Heat from a 350 C plate must be kept from the metal tray below it. Taking the rotor axis and the tray's upper face as datums (x right, y rear), the plate's underside is 17.7 mm up, and a ring-shaped rib round the 400 C heater, 13 mm wide at 54 mm radius, comes down to 8.7 mm. The pocket for the thermostat's bulb, 8.5 mm wide at x -64, runs forward to y 28 and comes down to 9.7 mm. The room is 153 mm wide and reaches y -80, but at y -60 the tips of two side screws, 3.5 mm up, narrow it to 150.5 mm; bare heater terminals and leads need the space behind y 44, M4 screw heads 8 mm across stand on the tray at (±60, ±60), and magnets turn within 26.5 mm radius in a 60 mm hole. Four thousand a year are wanted.

The rib touches this piece, so it must bear the heater's temperature and yield a little. Glass-fibre needle felt, good to 550 C, does both, and a steel-rule die cuts it in one stroke.

At 10 mm it is 1.3 mm thicker than the space under the rib. The rib squeezes it there and holds it down without fasteners. The bulb's pocket presses 0.3 mm into it near its left rear corner, and air fills the rest of the height.

The pad is 150 mm wide and runs from y -78 to 41, so it ends before the terminals and leads. It clears the side screws' tips by only 0.2 mm each, but felt that touches them yields. Its 62 mm hole stands back 1 mm from the tray's hole, which keeps the edge away from the magnets. Two 10 mm holes let it lie flat round the front screw heads. The rear pair lies beyond its edge.

The model, in FreeCAD:

```python
"""Insulation."""

import FreeCAD as App
import Part
from FreeCAD import Vector


def square(pitch):
    return [(x * pitch / 2, y * pitch / 2) for x in (-1, 1) for y in (-1, 1)]


SHIELD_R = 4
POSTS = square(120)
PAD_W, PAD_FRONT, PAD_REAR, PAD_T = 150, -78, 41, 10  # insulation, squeezed by the heater's rib; it ends before the terminals
PAD_HOLE, PAD_EYE = 62, 10

insulation = Part.makeBox(PAD_W, PAD_REAR - PAD_FRONT, PAD_T, Vector(-PAD_W / 2, PAD_FRONT, 0))
upright = [e for e in insulation.Edges if e.BoundBox.ZLength > PAD_T / 2]
insulation = insulation.makeFillet(SHIELD_R, upright)

holes = [Part.makeCylinder(PAD_HOLE / 2, PAD_T + 2, Vector(0, 0, -1))]
holes += [Part.makeCylinder(PAD_EYE / 2, PAD_T + 2, Vector(x, y, -1)) for x, y in POSTS[::2]]
insulation = insulation.cut(holes)

result = insulation
Part.show(result)
```
